Under the turning disc of a toy robot sits a part that links it to a servo, holds four magnets for a paper figure, and keeps children from prising the disc off. 20,000 are needed a year.

Heights are from the underside of the fixed ledge that the disc runs on.

- Ledge: bore radius 28.6; its underside is flat out to radius 32.4.
- Disc: underside at +1.9. Its skirt, outer radius 28.3, ends at −0.3. Four bosses, 4 mm across, at radius 23.5 on the x and y axes, end at −3.1 and take 2 × 6 mm screws from below.
- Magnets: 8 × 2 mm, at radius 18 on the diagonals, close under the disc. They must never come loose.
- Servo horn: two arms along x, 32 mm overall, 1.5 thick, 6 wide at the axis and 4 at the tips, hub 7 across, top face at −0.4. The head of its screw, 3.8 across, stands on that face up to +1.3. It gives up to 0.18 N m and must carry no push.
- Pull on the disc's edge: 90 N upward.

The ledge itself can hold the disc down. The carrier is a 2 mm plate of 30.5 mm radius whose rim reaches 1.9 mm in under the ledge, with a 0.3 mm gap, so it turns freely and catches only when someone pulls.

Magnets drop into pockets with 1.2 mm walls that end 0.1 mm below the disc. Once the screws are in, the disc is their lid.

The horn sits in a socket of its own outline, 0.5 mm larger all round and open above and below. It passes torque and no push from above or from the side, at the price of about 2° of slack each way. With 0.25 mm the slack would be about 1°, but a push from the side would reach the horn: the disc's skirt has 0.3 mm of play in the ledge's bore, so the horn would touch 0.05 mm before the skirt does. The 0.5 mm covers that play and the cups' 0.1 mm around their bosses, with 0.1 mm to spare. A 0.9 mm chamfer helps it in.

Sunk cups fit over the disc's bosses, with 1.6 mm of floor under the screws. ABS moulds all this without a slide. At 90 N, a 14 mm strip of rim beside a cup sees 90 × 3.7 / 9.3 = 36 MPa. That is little margin and must be tested.

CAD program (build123d, mm):

```python
"""Disc carrier. The underside of the ledge, from which the brief gives heights, lies at z = 71.1."""

from functools import cache
from math import cos, radians, sin, tan
from build123d import *

wall = 2.0
rib = 1.2
plate = 1.6
draft = 0.7
play = 0.3
clear_d = 2.3
ring_z = 72.5
disc_top = 75
disc_z = disc_top - wall
ledge_t = 1.4
carrier_r, carrier_top = 30.5, ring_z - ledge_t - play  # the carrier's rim lies under the ledge
carrier_z = carrier_top - wall
disc_screw_r, disc_boss_d, disc_boss_z = 23.5, 4, 68
horn_play, socket_h = 0.5, 1  # the horn only turns the carrier; its play exceeds the skirt's 0.3 in the ledge and the cups' 0.1 on their bosses
magnet_d = 8
magnet_r = 18
horn_l = 32
horn_hub_d = 7
horn_tip_d = 4


def polar(r, angle):
    """A place in plan; the angle runs from -y toward +x."""
    return r * sin(radians(angle)), -r * cos(radians(angle))


corners = (45, 135, 225, 315)
magnets = [polar(magnet_r, a) for a in corners]
disc_screws = [polar(disc_screw_r, a + 45) for a in corners]


def peg(d, root, tip):
    """A drafted boss or core pin, d across at its tip."""
    length = abs(tip - root)
    return Solid.make_cone(d / 2 + length * tan(radians(draft)), d / 2, length, Plane((0, 0, root), z_dir=(0, 0, tip - root)))


def horn_outline(grow=0.0):
    tip = (horn_l - horn_tip_d) / 2
    with BuildSketch() as outline:
        Circle(horn_hub_d / 2 + grow)
        Polygon(*[(x * tip, y * (w / 2 + grow)) for x, y, w in ((-1, -1, horn_tip_d), (0, -1, horn_hub_d - 1), (1, -1, horn_tip_d),
                                                                 (1, 1, horn_tip_d), (0, 1, horn_hub_d - 1), (-1, 1, horn_tip_d))], align=None)
        with GridLocations(2 * tip, 0, 2, 1):
            Circle(horn_tip_d / 2 + grow)
    return outline.sketch


@cache
def make_carrier():
    """It is screwed to the disc from inside the case, and shuts the magnets in."""
    pocket_d, cup_d = magnet_d + 0.2, disc_boss_d + 0.2
    with BuildPart() as carrier:
        with BuildSketch(Plane.XY.offset(carrier_z)):
            Circle(carrier_r)
        extrude(amount=wall)
        with BuildSketch(Plane.XY.offset(carrier_top)):  # pockets of the magnets
            with Locations(*magnets):
                Circle(pocket_d / 2 + rib)
                Circle(pocket_d / 2, mode=Mode.SUBTRACT)
        extrude(amount=disc_z - 0.1 - carrier_top)
        with BuildSketch(Plane.XY.offset(carrier_z - socket_h)):  # socket of the horn, with a wide lead-in
            add(horn_outline(horn_play + plate))
        extrude(amount=socket_h)
        with BuildSketch(Plane.XY.offset(carrier_z - socket_h)):
            add(horn_outline(horn_play))
        extrude(amount=wall + socket_h, mode=Mode.SUBTRACT)
        chamfer(carrier.faces().sort_by(Axis.Z)[0].inner_wires()[0].edges(), 0.9)
        with Locations(*disc_screws):  # sunk cups that sit over the disc's bosses
            add(peg(cup_d + 2 * rib, carrier_z, disc_boss_z - plate))
            add(peg(cup_d, carrier_top, disc_boss_z), mode=Mode.SUBTRACT)
            add(peg(clear_d, disc_boss_z - plate, disc_boss_z), mode=Mode.SUBTRACT)
    return carrier.part


result = make_carrier()
```
